A checkweigher's scale stands in a welded box that must keep out the daily hosing (IP65). This part finishes the box's top edge and gives the lid something to seal on. Sizes in mm, places from the box's middle.

- Box walls: 1.5 mm 304 sheet, 139 × 290 outside.
- The scale goes in from above. Its base is 127 × 243, its upper bridge 95 × 273.
- Lid: 184 × 310, on closed-cell foam that is squeezed from 6 to 4. M5 screws at x ±81, y ±45 and ±135 pass through spacers in 10 mm holes in the foam.
- Rails run along both long sides from x ±72 outward. Their tops lie 23 below the top of the walls.
- The lid comes off for service, so its threads must last and must not let water in.
- Make 300 a year.

The lid needs a flat land wider than a 1.5 mm wall edge. I laser-cut a frame from 3 mm 304 and weld it on top of the walls, which are the same steel.

Its opening is 136 × 287 mm, flush with the walls' inner faces. The scale's base passes with 4.5 mm at each side, and its bridge with 7 mm at each end.

Outside, the frame matches the lid. That gives a land of 24 mm along the sides, where the screws are, and 11.5 mm at the ends, which carry only foam. The sides reach out above the rails, so they cost no room beside the box.

The eight 8 mm holes take closed press-in nuts. They lie 11.5 mm outside the walls, so even a leaking thread would drip outside the box. Between the spacers' holes and the opening, 8 mm of foam still seals.

Sheet of 3 mm is eight times as stiff as the walls' 1.5 mm, which helps to keep the foam evenly squeezed between screws 90 mm apart.

The model, in build123d:

```python
"""Housing rim. Welded on the housing's walls; it reaches out over the rails, so that the scale goes in from above"""

from itertools import pairwise
from build123d import *

Z = Vector(0, 0, 1)
SIDES = (1, -1)
THIN = 1.52
SHEET = 3.04
CLOSED_NUT_HOLE = 8
COVER_SEAL_W = 22
HOUSING_W = 139
HOUSING_L = 290
LID_W = 184
LID_L = 310
LID_SCREWS = [(side * (LID_W - COVER_SEAL_W) / 2, y) for side in SIDES for y in (-135, -45, 45, 135)]


def at(point, way, x_dir=None):
    """The place at a point whose z axis runs along way."""
    return Plane(origin=point, x_dir=x_dir, z_dir=way).location


def outline(plane, corners):
    """A closed sketch through corners (u, v) or (u, v, radius)."""
    points = [corner[:2] for corner in corners]
    if sum(a[0] * b[1] - a[1] * b[0] for a, b in pairwise(points + points[:1])) < 0:
        points.reverse()
    with BuildSketch(plane) as sketch:
        Polygon(*points, align=None)
        for u, v, *radius in corners:
            if radius:
                fillet(sketch.vertices().sort_by_distance((u, v, 0))[0], radius[0])
    return sketch.sketch


def panel(plane, width, height, radius=0, centre=(0, 0)):
    """A rectangle with round corners."""
    rounding = (radius,) if radius else ()
    corners = ((-1, -1), (1, -1), (1, 1), (-1, 1))
    return outline(plane, [(centre[0] + u * width / 2, centre[1] + v * height / 2, *rounding) for u, v in corners])


def drill(points, face_way, diameter, depth):
    """Holes into the face that looks along face_way."""
    with Locations(*(at(point, face_way) for point in points)):
        Cylinder(diameter / 2, depth, align=(Align.CENTER, Align.CENTER, Align.MAX), mode=Mode.SUBTRACT)


def lid_shape(thickness, screw_hole):
    """What rim, gasket and lid share, from z = 0 down."""
    extrude(panel(Plane.XY, LID_W, LID_L, 5), -thickness)
    drill(LID_SCREWS, Z, screw_hole, thickness)


thickness = SHEET
screw_hole = CLOSED_NUT_HOLE

with BuildPart() as frame:
    lid_shape(thickness, screw_hole)
    extrude(panel(Plane.XY, HOUSING_W - 2 * THIN, HOUSING_L - 2 * THIN, 3), -thickness, mode=Mode.SUBTRACT)

result = frame.part
```
